Design the floor of a cutlery tray. It lies inside four walls whose inner faces enclose 235 × 320 mm. Each wall has a groove 3.3 mm high and 3.5 mm deep for its edge, and the walls are closed around it during assembly.

Partitions 4.5 mm thick stand on its top. From the middle of the tray, three run lengthwise, centred at x = -60, 0 and 60 mm. One runs crosswise, centred at y = -77.75 mm, from the left wall to the partition at x = 60; the other two end at its rear face. The widest strip between supports is the 80 mm in front of it.

It carries 3 kg of cutlery, perhaps all in that front bay, and may sag 1 mm. It is wiped with a damp cloth and touches cutlery, so its surface must be safe for food. Cost matters: the whole tray has €6, at 50,000 a year.

Stock 3 mm MDF fits the groove: with 0.05 mm of paint on each face it is 3.1 mm thick, leaving 0.2 mm of play. MDF is cheap, flat and moves little with moisture, so a small gap at the edges is enough. I make the panel 241 × 326 mm, which puts 3 mm into every groove and leaves 0.5 mm at each edge.

The partitions are to be glued to it all along with PUR hot-melt, which grips paint. They then act as ribs, and the sheet spans 80 mm at most. With 30 N on the 175 × 80 mm front bay, it sags 5 × 0.0021 × 80⁴ / (384 × 3,000 × 2.25) = 0.17 mm. Creep over years remains to be tested.

The shape is a plain rectangle from the panel saw; the grooves hide its sawn edges. Food-safe paint covers both faces and the edges, because bare MDF swells when wet.

CAD program (FreeCAD, mm):

```python
"""Base."""

import FreeCAD as App
import Part
from FreeCAD import Vector

WIDTH = 250
LENGTH = 335
WALL = 7.5
BASE = 3  # stock MDF
GROOVE_DEPTH = 3.5  # seat of the base in all four walls
BASE_PLAY = 0.5  # at each edge of the base
INNER_WIDTH = WIDTH - 2 * WALL
INNER_LENGTH = LENGTH - 2 * WALL
BASE_WIDTH = INNER_WIDTH + 2 * (GROOVE_DEPTH - BASE_PLAY)
BASE_LENGTH = INNER_LENGTH + 2 * (GROOVE_DEPTH - BASE_PLAY)

panel = Part.makeBox(
    BASE_WIDTH, BASE_LENGTH, BASE, Vector(-BASE_WIDTH / 2, -BASE_LENGTH / 2, 0)
)

result = panel
Part.show(result)
```
